A comb forms the sample wells in two agarose gels at once, 5 mm thick and poured at 60 °C, and must offer a choice of nine wells of 12 µl, loaded by a pipette with tips 9 mm apart, or five of 20 µl in each gel. Measured from the pocket floor, the gels lie on beds at 2 mm, each 49.6 mm wide and centred 28 mm either side of the middle; tray walls along both sides of each bed rise to 10 mm, with finger tabs up to 15 mm, one of them next to the middle at every slot, and the basin's side walls, 113.6 mm apart outside, rise to 14.5 mm. Outside those walls the comb stands in slots 11.0 mm wide and 8.5 mm deep, with their bottoms at 1 mm and their outer ends 127 mm apart, and it must leave 0.8 mm of gel under the wells, not break through under 50 N on its middle, and come out of the set gel cleanly; we need 8,000 a year.

One H-shaped frame carries both well patterns, nine narrow teeth per gel on one edge and five wide ones on the other. Its posts reach 2 mm past the tips both ways, so either edge hangs 1 mm above the beds.

Narrow teeth are 3 mm wide at 4.5 mm pitch, so pipette tips enter every second well. They are 2 mm thick for strength and ramp to 1.02 mm at the tip, which gives about 16 µl. Wide teeth, 5.65 × 1.02 mm, give 23 µl.

Under 50 N the 9.5 mm high beam could sag by about the 1 mm of gel below the teeth. The middle gap is therefore 12.5 mm deep, so that it lands on a tray's tab after 0.5 mm.

I mould it in polycarbonate, cored from both faces to 1.8 mm walls. The mould parts at the blades' flat back, which keeps seams off the tooth flanks, and 2° of draft helps the teeth out of the steel. No tooth widens or thickens towards its tip, so all pull straight out of the gel.

CAD program (FreeCAD, mm):

```python
"""Comb. Lies flat, as in its mould: wide teeth toward +y, the narrow teeth's ramp toward +z.

The origin is the comb's middle, which in use is 22 mm above the pocket floor.
"""

import math

import FreeCAD as App
import Part
from FreeCAD import Vector

draft_angle = 0.5
edge_r = 0.5  # moulded edges, and the roots between the teeth
corner_r = 0.8  # corners of beam and posts
tray_floor = 2
tab_h = 15
comb_l, comb_h, comb_d = 126, 42, 10.6
post_w, beam_h = 5.7, 9.5
frame_wall = 1.8
web = frame_wall  # between the front and rear recesses
tooth_span, group_w, tip_span = 97.5, 39, 38
blade_t = 1.02  # nominally 1, which is the very least wall that PC fills
blade_back = -blade_t / 2  # the flat back of both blades, where the mould parts
tooth_draft, tip_r = 2, 0.2
narrow_count, narrow_w, narrow_t = 9, 3, 2  # pitch 4.5: half the 9 of multichannel pipettes
narrow_l = 12  # the roots lie just short of the beam's edge
tip_l, ramp_l = 2, 1
wide_count, wide_w, wide_l = 5, 5.65, 11
gap_r = 2
sag_stop = 0.5  # a comb that is leant on lands on a tray's tab with its middle, before its teeth reach the bed
ejector_count, ejector_pitch, ejector_d, ejector_depth = 4, 38, 4, 0.2
gel_under_teeth = 1
gap_l = tab_h + sag_stop - tray_floor - gel_under_teeth  # the comb's middle gap, from the tips


def outline(corners, z, angle):
    """The start, middle, end, centre and turn of each corner's arc, at a height."""
    inset = abs(z - blade_back) * math.tan(math.radians(angle))
    arcs = []
    for i, (x, y, r) in enumerate(corners):
        before, after = corners[i - 1], corners[(i + 1) % len(corners)]
        corner = Vector(x, y, z)
        came = (corner - Vector(before[0], before[1], z)).normalize()
        goes = (Vector(after[0], after[1], z) - corner).normalize()
        turn = round(came.cross(goes).z)  # 1 at outer corners, -1 at inner ones
        inward = goes - came
        corner = corner + inward * (turn * inset)
        if r:
            r -= turn * inset
        arcs.append((corner - came * r, corner + inward * (r * (1 - math.sqrt(0.5))),
                     corner + goes * r, corner + inward * r, turn))
    return arcs


def drafted(corners, start, end, angle):
    """A prism that narrows away from the parting; its right-angled corners (x, y, radius) run counter-clockwise."""
    low, high = outline(corners, start, angle), outline(corners, end, angle)
    faces = []
    for arcs in (low, high):
        edges = []
        for i, (first, middle, last, centre, turn) in enumerate(arcs):
            if corners[i][2]:
                edges.append(Part.Arc(first, middle, last).toShape())
            edges.append(Part.makeLine(last, arcs[(i + 1) % len(arcs)][0]))
        faces.append(Part.Face(Part.Wire(edges)))
    for i, (first, middle, last, centre, turn) in enumerate(low):
        following = (i + 1) % len(low)
        if corners[i][2]:
            faces.append(Part.makeLine(first, high[i][0]).revolve(centre, Vector(0, 0, turn), 90))
        faces.append(Part.Face(Part.makePolygon([last, low[following][0], high[following][0], high[i][2], last])))
    return Part.Solid(Part.Shell(faces))


def frame(wall, r):
    """The corners of beam and posts, less a wall all round."""
    x, y = comb_l / 2 - wall, comb_h / 2 - wall
    inner, beam = comb_l / 2 - post_w + wall, beam_h / 2 - wall
    points = [(x, -y), (x, y), (inner, y), (inner, beam), (-inner, beam), (-inner, y),
              (-x, y), (-x, -y), (-inner, -y), (-inner, -beam), (inner, -beam), (inner, -y)]
    return [(px, py, r) for px, py in points]


def level(part, z):
    """The flat faces at a height."""
    return [face for face in part.Faces if abs(face.CenterOfMass.z - z) < 0.01]


group_x, tip = (tooth_span - group_w) / 2, tip_span / 2
halves = []
for side in (1, -1):
    front = side * comb_d / 2
    # the frame, on one side of the parting
    half = drafted(frame(0, corner_r), blade_back, front, draft_angle)  # leads the posts in over the stand's rim
    half = half.cut(drafted(frame(frame_wall, 0), side * web / 2, front, -draft_angle))  # cored to an even wall
    edges = level(half, front)[0].OuterWire.Edges + level(half, side * web / 2)[0].Edges
    halves.append(half.makeFillet(edge_r, edges))
comb = halves[0].fuse(halves[1]).removeSplitter()

# ejector marks
for i in range(ejector_count):
    x = (i - (ejector_count - 1) / 2) * ejector_pitch
    bottom_r = ejector_d / 2 - ejector_depth * math.tan(math.radians(tooth_draft))
    comb = comb.cut(Part.makeCone(ejector_d / 2, bottom_r, ejector_depth, Vector(x, 0, web / 2), Vector(0, 0, -1)))

# both rows of teeth lie wholly in the ejector half
teeth = []
for side, count, width, length in ((1, wide_count, wide_w, wide_l), (-1, narrow_count, narrow_w, narrow_l)):
    pitch = (group_w - width) / (count - 1)
    slots = [(group + (i - (count - 2) / 2) * pitch, pitch - width, length, edge_r)
             for group in (-group_x, group_x) for i in range(count - 1)]
    slots.append((0, tooth_span - 2 * group_w, gap_l, gap_r))  # clears the divider and two tray walls
    row = [(-tooth_span / 2, tip, tip_r)]
    for x, w, depth, r in sorted(slots):
        row += [(x - w / 2, tip, tip_r), (x - w / 2, tip - depth, r),
                (x + w / 2, tip - depth, r), (x + w / 2, tip, tip_r)]
    row.append((tooth_span / 2, tip, tip_r))
    teeth += [(-side * x, side * y, r) for x, y, r in row]
blades = drafted(teeth, blade_back, blade_back + narrow_t + edge_r, tooth_draft)
blades = blades.fuse(blades.mirror(Vector(0, 0, blade_back), Vector(0, 0, 1)))

# the wide blade, and the narrow one with its ramp, rounded into the beam
thin, thick = blade_back + blade_t, blade_back + narrow_t
root = (beam_h - 0.06) / 2  # just within the beam's drafted faces
inner = (beam_h - frame_wall) / 2
end, top = comb_h / 2, comb_d / 2  # clear of the teeth
wide = [(inner, -top), (root, -top), (root, blade_back), (end, blade_back),
        (end, thin), (root, thin), (root, top), (inner, top)]
narrow = [(-inner, -top), (-root, -top), (-root, blade_back), (-end, blade_back),
          (-end, thin), (tip_l - tip, thin), (tip_l + ramp_l - tip, thick),
          (-root, thick), (-root, top), (-inner, top)]
for points in (wide, narrow):
    profile = Part.makePolygon([Vector(-comb_l / 2, y, z) for y, z in points + points[:1]])
    section = Part.Face(profile).extrude(Vector(comb_l, 0, 0))
    edges = [e for e in section.Edges
             if abs(abs(e.CenterOfMass.y) - root) < 0.01 and abs(e.CenterOfMass.z) < narrow_t]
    section = section.makeFillet(edge_r, edges)
    comb = comb.fuse(blades.common(section))

result = comb.removeSplitter()
Part.show(result)
```
